Needed: the wheel that takes the drive from a toy's motor worm and hands it to two crank gears. Each toy has two, so 200,000 a year.

Heights are from the plane of the worm's axis.

- Worm: acetal, single start, right-handed, module 0.5, pitch radius 1.6 mm. Its axis passes 5.85 mm from this wheel's axle, at right angles. The reduction is 17.
- Crank gears: acetal, 24 teeth, module 0.4, 8 mm from the axle, with teeth from -2.2 to -0.8 mm. This stage must reduce by 1.5.
- Above their teeth the crank gears carry hubs of 3.15 mm radius.
- Axle: fixed steel, 1.5 mm, rising from a boss with its top at -2.25.
- A fixed bridge lies above, at 0.85.
- Up to 2,250 rpm, greased; 6.7 N mm at motor stall.

Two rings of teeth in one nylon moulding can't slip against each other and need no joint. Nylon also pairs well with the acetal worm and crank gears.

The upper ring has 17 teeth of module 0.5, centred on the worm's axis and 1.4 mm wide. The teeth are twisted to the worm's lead angle of 8.9°. Over that width the twist is only 3°, so the wheel can turn itself out of the mould.

Full teeth would reach 4.75 mm and pass the crank gears' hubs at 0.1 mm. I cut them to 4.6 mm, which leaves 0.25.

The lower ring is the pinion: 24/1.5 = 16 teeth, 1.5 mm tall. At stall its teeth carry 6.7/3.2 = 2.1 N.

The bore runs through both rings, 2.9 mm long and 1.57 mm wide, to keep the wheel upright. Its gate lies in a well in the top face, under the bridge.

CAD program (build123d, mm):

```python
"""Worm wheel."""

from math import acos, cos, degrees, pi, radians, sin, tan
from build123d import *

ON_FLOOR = (Align.CENTER, Align.CENTER, Align.MIN)
DRAFT = 1
GAP = 0.1  # running gap between faces
GEAR_PLAY = 0.07  # of a gear's bore on its steel axle, in diameter
MODULE, PRESSURE_ANGLE, BACKLASH = 0.4, 20, 0.08
PINION_TEETH = 16
WORM_MODULE, WHEEL_TEETH, WHEEL_TIP = 0.5, 17, 4.6  # the wheels' tips are cut short
WORM_R = 1.6
WORM_LEAD = pi * WORM_MODULE
WHEEL_R = WORM_MODULE * WHEEL_TEETH / 2
FACE = 1.4  # width of the teeth
SPUR_W = -2.2
AXLE_D = 1.5
AXLE_BORE = AXLE_D + GEAR_PLAY
GATES = {"Crank gear": ((-3.2, 0), 0.6), "Worm wheel": ((2.2, 0), 0.6), "Flip wheel": ((1.8, 0), 0.6), "Clutch gear": ((3, 0), 0.6), "Belly lever": ((-3, -2.3), 1.1)}
WELL_DEPTH, WELL_MARGIN = 0.3, 0.3


def polar(r, angle, centre=(0, 0)):
    return centre[0] + r * cos(radians(angle)), centre[1] + r * sin(radians(angle))


def post(places, r, z, draft=DRAFT):
    """Round posts, or core pins, of radius r at the second z; they thicken toward the first."""
    height = abs(z[1] - z[0])
    radii = (r + height * tan(radians(draft)), r)[::1 if z[1] > z[0] else -1]
    with BuildPart() as solid:
        with Locations(*((x, y, min(z)) for x, y in places)):
            Cone(*radii, height, align=ON_FLOOR) if draft else Cylinder(r, height, align=ON_FLOOR)
    return solid.part


def bore(d, z, lead=0.15):
    """A hole between two z, with a lead-in at the first."""
    way = 1 if z[1] > z[0] else -1
    with BuildPart() as hole:
        with BuildSketch(Plane.XZ):
            Polygon((0, z[0]), (d / 2 + lead, z[0]), (d / 2, z[0] + way * lead), (d / 2, z[1]), (0, z[1]), align=None)
        revolve(axis=Axis.Z)
    return hole.part


def gate_well(name, face, up):
    """The well round a piece's gate, in a face that looks up (1) or down (-1)."""
    at, d = GATES[name]
    return post([at], d / 2 + WELL_MARGIN, (face + up * GAP, face - up * WELL_DEPTH), 15)


def toothed(module, teeth, z, shift=0, tip=None, twist=0):
    """An involute gear between two z, with a tooth on +x halfway between them. twist: degrees for each mm of a right-handed helix."""
    pitch, pressure = module * teeth / 2, radians(PRESSURE_ANGLE)
    base, root, tip = pitch * cos(pressure), pitch - module * (1.25 - shift), tip or pitch + module * (1 + shift - 0.1 * (shift > 0))
    thickness = module * (pi / 2 + 2 * shift * tan(pressure)) - BACKLASH / 2

    def half(r):
        roll = acos(min(1, base / r))
        return degrees(thickness / (2 * pitch) + tan(pressure) - pressure - tan(roll) + roll)

    start = base if base > root + 0.05 else root
    rising, falling = ([polar(r, s * half(r)) for r in (root, start, (start + tip) / 2, tip)] for s in (-1, 1))
    with BuildLine() as tooth:
        for points in (rising, falling):
            ThreePointArc(*points[1:])
            if start > root:
                Line(*points[:2])
        Line(rising[-1], falling[-1])
        Line(falling[0], polar(root, 360 / teeth - half(root)))
    width = z[1] - z[0]
    outline = Wire([edge.rotate(Axis.Z, 360 * k / teeth - twist * width / 2) for k in range(teeth) for edge in tooth.edges()])
    section = Pos(0, 0, z[0]) * Face(outline)
    with BuildPart() as gear:
        if twist:
            add(Solid.extrude_linear_with_rotation(section, (0, 0, z[0]), (0, 0, width), twist * width), clean=False)
        else:
            extrude(section, amount=width, dir=(0, 0, 1), clean=False)
    return gear.part


def helical_wheel(face):
    """Teeth for the worm, set to its lead angle."""
    return toothed(WORM_MODULE, WHEEL_TEETH, (-face / 2, face / 2), tip=WHEEL_TIP, twist=degrees(WORM_LEAD / (2 * pi * WORM_R) / WHEEL_R))


with BuildPart() as gear:
    add(helical_wheel(FACE), clean=False)
    add(toothed(MODULE, PINION_TEETH, (SPUR_W, -FACE / 2)), clean=False)
    add(bore(AXLE_BORE, (SPUR_W, FACE)), mode=Mode.SUBTRACT, clean=False)
    add(gate_well("Worm wheel", FACE / 2, 1), mode=Mode.SUBTRACT, clean=False)

result = gear.part
```
